Balls that enter a robot's mouth near its left edge have to be steered to a lane in the middle. Please design the deflector. Datum: robot centreline for y (left positive), midway between the axles for x (forward), floor for z, all in mm.

It stands on a bar whose top is at z 20, from x 129.5 to 154.5, with M4 threads at x 142, y 90 and y 135. The lane's side wall ends at x 150 with its outer face at y 71. The drive plate's inner face is at y 156. From z 76 up, the body's side wall lines it, with its inner face at y 153. An intake plate passes over at z 96. Balls are 127 across and roll on the floor. If one is trapped against a field wall, the robot can push it into the deflector with 50 N. We need one a year.

The ball touches at its centre height, 63.5 mm, so the face runs from the bar up to z 92, under the intake plate. In plan it slants from x 152 beside the lane to x 170 at the drive plate, which turns a ball inward. It stops at y 151, 2 mm short of the side wall. The foot leaves 1 mm at each side.

One PETG print includes foot, face and ribs, all about 4 mm thick. It prints standing on its foot without supports. That puts the layers across the bending, so I check it: 50 N x 39.5 mm is 2 N m at the foot, and the face alone, about 81 mm long, sees about 10 MPa. Two triangular ribs behind it, at y 82.5 and 112, lower that further and stay clear of the screw heads.

The foot reaches back over the bar's full width and takes two M4 screws through 4.5 mm holes.

The part in FreeCAD (millimetres):

```python
"""Left guide. x and y are the brief's; z = 0 is the top of the bar, 20 mm above the floor."""

import FreeCAD as App
import Part
from FreeCAD import Vector

M4_CLEAR = 4.5
BAR_W, BAR_H, BAR_Z, BAR_X = 25, 10, 10, (10.5, 142)  # cross bars, the front one close to the axle
BAR_TOP = BAR_Z + BAR_H
BAR_GUIDE_Y = (90, 135)
SKIN = 4
GUIDE_FROM, GUIDE_TO, GUIDE_TOP, GUIDE_RIBS = (152, 72), (170, 155), 92, (82.5, 112)


def outline(points):
    """A polygon."""
    return Part.Face(Part.makePolygon(points + points[:1]))


def make_guide(side):
    (x0, y0), (x1, y1) = GUIDE_FROM, GUIDE_TO
    back = BAR_X[1] - BAR_W / 2
    plan = lambda points: outline([Vector(x, side * y, 0) for x, y in points])

    guide = plan(
        [(back, y0 + 8), (x0 - SKIN, y0), (x0, y0), (x1, y1 - SKIN), (x1, y1), (back, y1)]
    ).extrude(Vector(0, 0, SKIN))
    for y in BAR_GUIDE_Y:
        guide = guide.cut(Part.makeCylinder(M4_CLEAR / 2, SKIN + 2, Vector(BAR_X[1], side * y, -1)))

    upright = plan(
        [(x0 - SKIN, y0), (x0, y0), (x1, y1 - SKIN), (x1 - SKIN, y1 - SKIN)]
    ).extrude(Vector(0, 0, GUIDE_TOP - BAR_TOP))

    ribs = []
    for y in GUIDE_RIBS:
        wall = x0 - SKIN / 2 + (x1 - x0) * (y - y0) / (y1 - SKIN - y0)
        profile = [(back, 0), (wall, 0), (wall, GUIDE_TOP - BAR_TOP - 10), (back, SKIN)]
        rib = outline([Vector(x, side * y - SKIN / 2, z) for x, z in profile])
        ribs.append(rib.extrude(Vector(0, SKIN, 0)))

    return guide.multiFuse([upright] + ribs).removeSplitter()


result = make_guide(1)
Part.show(result)
```
